The electronics bay of a foam aircraft has a removable foam cover, held by two M3 screws. Foam cannot hold a screw, so a piece is wanted that lines the bay's seat and takes them. Datum: the cover's front edge on the centreline; y aft, mm.

- The seat is a recess 106 wide that ends at y 122, with rounded rear corners. The opening inside it is 95 wide and ends at y 107.
- The screws come from above at 42.5 either side, y 17. They are undone at every service.
- Below stand four posts at 33 either side, y 5 and 73. A driver must reach their screws from above.
- The cover's own plate lies on top, 3 above the seat.
- Air lifts the cover by about 4 N.
- Quantity: 1,000 a year.

The 4 N is slight; repeated screwing is what wears this joint. Plywood 3 mm thick fills the height given, bonds well to foam and holds pronged steel tee nuts, so the thread is steel. It is laser-cut from sheet.

The outline is 104 x 121 mm, 1 mm inside the recess at the sides and rear. I leave the front open, which makes it a U, so that a driver comes straight down on the front posts. Behind them a window 84 mm wide clears the rear pair.

The front arms are 14.5 mm wide. They overhang the foam's opening by 10 mm, just enough for a nut's 9 mm flange to sit underneath, and 4 mm holes take the nuts' barrels. Further back the sides narrow to 10 mm, and a 14 mm bar at the rear ties them together.

The part in CadQuery (millimetres):

```python
"""Fixing plate, its underside on z = 0. The cover's front edge, the brief's datum, lies at y = 529 here."""

import cadquery as cq

HATCH_Y = (222, 528)
COVER_END, COVER_HALF, COVER_SCREWS = 650, 52, [(-42.5, 546), (42.5, 546)]
SEAM = 1


def size(pair):
    return pair[1] - pair[0]


def cover_plate(thick):
    ends = (HATCH_Y[1] + SEAM, COVER_END)
    return (
        cq.Workplane("XY", origin=(0, ends[0], 0))
        .box(2 * COVER_HALF, size(ends), thick, centered=(True, False, False))
        .edges("|Z and >Y")
        .fillet(16)
    )


# open forward: a driver comes straight down on the front posts
notch = cq.Workplane("XY").center(0, HATCH_Y[1]).rect(75, 80).extrude(3)
window = cq.Workplane("XY").center(0, 596).rect(84, 80).extrude(3).edges("|Z").fillet(6)
screws = cq.Workplane("XY").pushPoints(COVER_SCREWS).circle(2).extrude(3)

result = cover_plate(3).cut(notch).cut(window).cut(screws)
```
